- Ends the elbow's travel both ways: screw heads on the moving bracket run against this part, which stands on the fixed arm plate.
- Two per arm, one each side, so 400 a year.
- Datum: the arm plate's inner face.
- Arm plate: 10 thick, reamed seat Ø5 × 2.5 deep in the inner face, a 3.4 mm hole through it, and a counterbore 3.3 deep outside.
- Moving bracket: its face passes 4.5 mm from the datum. The striking heads on it are Ø5.5 and 3 high.
- Contact is due when the centres of head and stop are 6.25 mm apart.
- Load: up to 770 N sideways, half of the elbow's stall torque plus the forearm's weight.
- A separate switch sets the home position. Dry, indoors.

Contact at 6.25 mm between centres, with a 5.5 mm head, fixes the body at Ø7. Its length has to catch the heads and miss the bracket: 4 mm overlaps them by 2.5 mm and leaves 0.5 mm to the passing face.

A spigot, Ø4.96 × 2, sits in the reamed seat and takes the side load, about 78 MPa on the aluminium. An M3 thread right through lets one M3 × 10 screw from outside pull the shoulder tight, with 5.3 mm engaged.

The push acts 2.75 mm off the plate. On the hollow spigot alone that makes 770 × 2.75 / 10.4 = 204 MPa, under the roughly 240 MPa yield of 303, and the screw and the clamped shoulder help. The first hard knock will press a small flat into the steel. That does no harm, since home comes from the switch.

It is a plain turned piece, tapped and parted off from bar.

CAD program (build123d, mm):

```python
"""Elbow stop."""

from build123d import *

EDGE = 0.4  # broken edges and lead-ins
FIT = 0.04
SPIGOT_D, SPIGOT_L = 5, 2  # on a turned piece that one screw holds to a plate
STOP_D = 7
STOP_L = 4


def turned(axis, *corners):
    """Revolves a section about X, Y or Z. A corner is (diameter, place along the axis), with its chamfer if it has one."""
    spots, points = [Vector(c[0] / 2, c[1]) for c in corners], []
    for k, (spot, corner) in enumerate(zip(spots, corners)):
        neighbours = spots[k - 1], spots[(k + 1) % len(spots)]
        points += [spot + (other - spot).normalized() * corner[2] for other in neighbours] if len(corner) > 2 else [spot]
    with BuildSketch({"X": Plane.YX, "Y": Plane.XY, "Z": Plane.XZ}[axis]) as section:
        Polygon(*points, align=None)
    revolve(section.sketch, getattr(Axis, axis))


with BuildPart() as stop:
    turned("Z", (3, -SPIGOT_L), (SPIGOT_D - FIT, -SPIGOT_L, 0.3), (SPIGOT_D - FIT, 0), (STOP_D, 0), (STOP_D, STOP_L, EDGE), (3, STOP_L))

result = stop.part
```
